Half of a ball-shaped camera housing for a toy quadcopter, split on its upright middle plane; the ball tilts on a crosswise axis. From the ball's centre, y rearward and z up, it must hold a 28 x 28 x 1.2 mm sensor board upright at y = -6. It also traps a lens ring with a 15.5 mm radius barrel and a 17.7 mm radius flange from y = -16 to -14.8. A microSD socket 14 mm wide ends at y = 23, between z = -4.2 and -1.3, and a 2.4 mm lead leaves at z = 6. Two screws from this side join the halves at y = 9, z = ±14. The carrying ear's inner face is 26 mm out; a 2 mm foam washer there needs 30% squeeze. The ear is 1.6 mm thick and stands still; in it turns a 3 mm long sleeve, which a 2 x 10 mm tapping screw with a 0.3 mm washer holds against this half. A slot above, 5.6 mm wide and 31 mm long, 28.5 to 30.1 mm up, must limit the tilt to 45°. 50,000 a year, used outdoors.

The housing is a 50 mm ABS ball with a 1.1 mm wall, moulded open toward the split, so the ribs that hold the camera come straight out of the tool.

A pair of ribs takes the board's edge with about 0.22 mm to each side, as their draft widens the gap from 0.1 mm at the root, and small webs meet its side, top and bottom. Without those the board could roll and tilt the picture. Another rib traps the lens ring's flange against the hollow, so the ring needs no screws.

The outer side ends in a 9 mm round face at 24.6 mm, which leaves 1.4 mm for the foam. A post behind it takes the pivot screw, 7.2 mm deep. A lug 2.2 mm thick, half of the full stop, reaches 33.3 mm up into the slot.

A flat at the back brings the card socket to the surface, where a finger can press the card. Deep wells sink the joining screws' heads. A small opening beside the lens lets in only a little air, as the ring's flange and the rib behind it leave a slit of about 0.2 mm.

The part in build123d (millimetres):

```python
"""Ball left half."""

import math
from functools import cache
from build123d import *

WALL = 1.1
GAP = 0.2  # between mouldings
DRAFT = 1
CORE_DRAFT = 0.6  # ribs, bosses and bores
PILOT, CLEARANCE, BOSS, WELL = 1.6, 2.3, 4.0, 4.4  # diameters for tapping screws of 2 mm
BALL_R = 25
TILT = 45
RING_R = 15.5
RING_FLANGE = -16
EAR_X = 26
EAR_WALL = 1.6
BALL_VENT = (5.5, 11.5, -17.4, -15.2)
LUG_R, LUG_HALF, LUG_SIDE, BALL_SCREWS, SENSOR_Y, SLEEVE = 33.3, 3, 2.2, [(9, 14), (9, -14)], -6, 3
PIVOT_FACE = EAR_X + EAR_WALL - SLEEVE
SENSOR_BOARD, CARD_MOUTH, CARD_PORT = (28, 1.2, 28), 23, (14, -4.2, -1.3)  # the card socket's width, underside and top
SUBTRACT = Mode.SUBTRACT


def tan(degrees):
    return math.tan(math.radians(degrees))


def oblong(x0, x1, y0, y1):
    return [(x0, y0), (x1, y0), (x1, y1), (x0, y1)]


def outline(points, z, inset=0):
    """The corners of a polygon at height z, drawn in by inset."""
    p = [Vector(x, y, z) for x, y in points]
    up = Vector(0, 0, sum(a.cross(b).Z for a, b in zip(p, p[1:] + p[:1]))).normalized()
    inward = [up.cross(b - a).normalized() for a, b in zip(p, p[1:] + p[:1])]
    return [c + (m + n) * (inset / (1 + m.dot(n))) for c, m, n in zip(p, inward[-1:] + inward, inward)]


def faceted(first, second):
    """A solid of flat faces between two polygons."""
    first, second, facets = [Vector(p) for p in first], [Vector(p) for p in second], []
    for a, b, c, d in zip(first, first[1:] + first[:1], second[1:] + second[:1], second):
        if abs((b - a).cross(c - a).normalized().dot(d - a)) < 1e-8:
            facets.append((a, b, c, d))
        else:
            facets += [(a, b, c), (a, c, d)] if (c - a).length < (d - b).length else [(a, b, d), (b, c, d)]
    return Solid(Shell([Face(Wire.make_polygon(facet)) for facet in [first, second, *facets]]))


def slab(points, root, tip, draft=DRAFT, inset=0, radius=0):
    """An outline extruded from z = root, narrowing toward z = tip."""
    if not radius:
        return faceted(outline(points, root, inset), outline(points, tip, inset + abs(tip - root) * tan(draft)))
    face, way = Face(Wire.make_polygon(outline(points, root, inset))), Vector(0, 0, tip - root)
    face = face.fillet_2d(radius - inset, face.vertices())
    return Solid.extrude_taper(face if face.normal_at().dot(way) > 0 else -face, way, draft) if draft else Solid.extrude(face, way)


def peg(d, root, tip, at=(0, 0), draft=CORE_DRAFT):
    """A round boss or core pin, d across at z = tip and thicker toward z = root."""
    plane, length = Plane((*at, root), z_dir=(0, 0, tip - root)), abs(tip - root)
    return Solid.make_cone(d / 2 + length * tan(draft), d / 2, length, plane) if draft else Solid.make_cylinder(d / 2, length, plane)


def turned(profile, at=(0, 0)):
    """A profile of (radius, z) revolved about an upright axis."""
    return Solid.revolve(Face(Wire.make_polygon([(r, 0, z) for r, z in profile])), 360, Axis.Z).translate((*at, 0))


def across(profile, half):
    """A profile of (y, z) extruded along x to both sides."""
    return Solid.extrude(Face(Wire.make_polygon([(-half, y, z) for y, z in profile])), (2 * half, 0, 0))


def pilot(mouth, floor, at=(0, 0), d=PILOT):
    """The cored hole for a tapping screw, with its lead-in."""
    way = math.copysign(1, floor - mouth)
    return turned([(0, mouth - way), (1.05, mouth - way), (1.05, mouth), (d / 2, mouth + 0.3 * way), (d / 2, floor), (0, floor)], at)


def around(at, size):
    return oblong(at[0] - size[0] / 2, at[0] + size[0] / 2, at[1] - size[1] / 2, at[1] + size[1] / 2)


def ball(r):
    return Solid.make_sphere(r, angle1=0).rotate(Axis.Z, 90)


def behind_flat(depth=0):
    """What the flat at the ball's back takes off, or what lies outside the room behind it"""
    y = CARD_MOUTH - depth
    return across([(y + 5 * tan(CORE_DRAFT), -5), (BALL_R + 2, -5), (BALL_R + 2, 15), (y - 15 * tan(CORE_DRAFT), 15)], 15)


def ball_openings(side):
    """Notches in the rim: for the lens ring, and at the back for the lead and the socket of the microSD card."""
    along_y = lambda r, x, y, length: Solid.make_cylinder(r, length, Plane((x, y, 0), x_dir=(0, 0, -1), z_dir=(0, 1, 0)))
    width, low, high = CARD_PORT
    return [along_y(RING_R + 0.1, 0, -BALL_R - 1, BALL_R + 1 + RING_FLANGE), along_y(1.25, -side * 6, 20, 6),
            slab(oblong(-side * (low - GAP), -side * (high + GAP), CARD_MOUTH - 3, BALL_R + 1), -1, width / 2 + GAP, CORE_DRAFT)]


def board_stops():
    """Webs between the module's ribs. Two in each half clamp the sensor board's side, and two more meet its top and bottom, so that it cannot roll"""
    half = SENSOR_BOARD[0] / 2
    web = lambda x, tip: slab(around((x, SENSOR_Y), (1.2, 3)), BALL_R, tip, CORE_DRAFT)
    return [web(s * (half - 4), half) for s in (1, -1)] + [web(s * (half + 0.6), half - 1.9) for s in (1, -1)]


@cache
def make_ball_half(side):
    """Half of the camera's ball, open toward -z; y runs rearward, and side * x points down."""
    inside, down = BALL_R - WALL, lambda y, z: (-side * z, y)
    with BuildPart() as room:
        Sphere(inside, rotation=(0, 0, 90))
        add([slab(oblong(-20, 20, y, y + 1.3), BALL_R, 12, CORE_DRAFT) for y in (RING_FLANGE + 1.3, SENSOR_Y - 2, SENSOR_Y + 0.7)], mode=SUBTRACT)  # ribs for the ring and the module
        add([behind_flat(WALL), *board_stops()], mode=SUBTRACT)
        add([peg(BOSS + 0.4, BALL_R, 16.3), peg(10, BALL_R, PIVOT_FACE - 1.3)] + [peg(BOSS if side < 0 else WELL + 2.4, BALL_R, -1, down(*at)) for at in BALL_SCREWS], mode=SUBTRACT)
    with BuildPart() as half:
        add([ball(BALL_R).split(Plane.XY.offset(PIVOT_FACE - 0.1), Keep.BOTTOM), peg(9, BALL_R - 0.8, PIVOT_FACE, draft=0)])
        add([room.part, behind_flat()], mode=SUBTRACT)
        add(slab(oblong(-LUG_HALF, LUG_HALF, BALL_R - 0.8, LUG_R), 0, LUG_SIDE, 0).rotate(Axis.Z, side * (90 - TILT / 2)))  # lug that ends the tilt
        add([*ball_openings(side), pilot(PIVOT_FACE, 17.4)], mode=SUBTRACT)
        add(slab(oblong(-side * BALL_VENT[0], -side * BALL_VENT[1], *BALL_VENT[2:]), 19, 9.5, CORE_DRAFT, radius=1), mode=SUBTRACT)
        for at in BALL_SCREWS:
            add([pilot(0, 7.5, down(*at))] if side < 0 else [peg(WELL, BALL_R, WALL, down(*at)), peg(CLEARANCE, 2, -1, down(*at), 0)], mode=SUBTRACT)
    return half.part


result = make_ball_half(1)
```
